A fan motor hangs under an oven, its shaft pointing up. Two of these parts lie side by side across a pair of ribs and carry it.

- Ribs: 20 mm wide, 340 mm between centres, level on top
- Motor flange: 160 mm in diameter, pressed up against the part's underside; four M6 screws on a 140 mm circle, two of them in each part, 99 mm apart and centred between the ribs
- The motor is raised from below, and nobody can reach the upper side then
- The oven's underside is 21.5 mm above the ribs and must not be touched
- Motor and fan weigh 3.9 kg together and turn at 2,800 rpm, 47 turns a second; the mounting must not resonate near that speed
- Mineral wool surrounds the part
- 600 needed a year

Weight is no problem at about 20 N for each bearer; vibration is. I therefore fold 2 mm DC01 into a channel 30 mm wide and 16 mm high, with its flanges up.

Its second moment of area is about 2,790 mm⁴, which gives roughly 900 N/mm at the motor's screws. With half the mass on it, it rings at √(900,000 / 1.95) / 2π = 108 Hz on firm ribs, over twice the running speed. The ribs' own give is to be tested. A flat strip of the same width and thickness has only 20 mm⁴. It would ring at about 9 Hz, and the motor would pass through that each time it started.

The 16 mm height leaves 5.5 mm under the oven. The length of 360 mm covers the full width of both ribs, where the bearer is welded.

Two 8.7 mm holes, 99 mm apart, take pressed-in M6 nuts, since no spanner reaches the upper side.

CAD program (CadQuery, mm):

```python
"""Motor bearer. Two of them lie across the floor ribs and carry the fan motor, so stiffly that it rings well above its 47 turns a second."""

import math
import cadquery as cq

SIDES = (-1, 1)
CLINCH_HOLE = {4: 5.4, 5: 6.4, 6: 8.7}
FLOOR_RIB = 20
BEARER = (30, 16)
BEARER_T = 2
TUB_POST_SPAN = 340
FAN_BOLT_CIRCLE = 140
FAN_BOLT_SPAN, BEARER_L = FAN_BOLT_CIRCLE / math.sqrt(2), TUB_POST_SPAN + FLOOR_RIB


def trough(width, height, floor, radius):
    """A block as long as the bearer, standing on z = floor, with its two long bottom edges rounded."""
    return (
        cq.Workplane("XY", origin=(0, 0, floor))
        .box(width, BEARER_L, height, centered=(True, True, False))
        .faces("<Z")
        .edges("|Y")
        .fillet(radius)
    )


width, high = BEARER

# Bends have an inner radius of BEARER_T
result = (
    trough(width, high, 0, 2 * BEARER_T)
    .cut(trough(width - 2 * BEARER_T, high - BEARER_T, BEARER_T, BEARER_T))
    .cut(
        cq.Workplane("XY")
        .pushPoints([(0, s * FAN_BOLT_SPAN / 2) for s in SIDES])
        .circle(CLINCH_HOLE[6] / 2)
        .extrude(BEARER_T)
    )
)
```
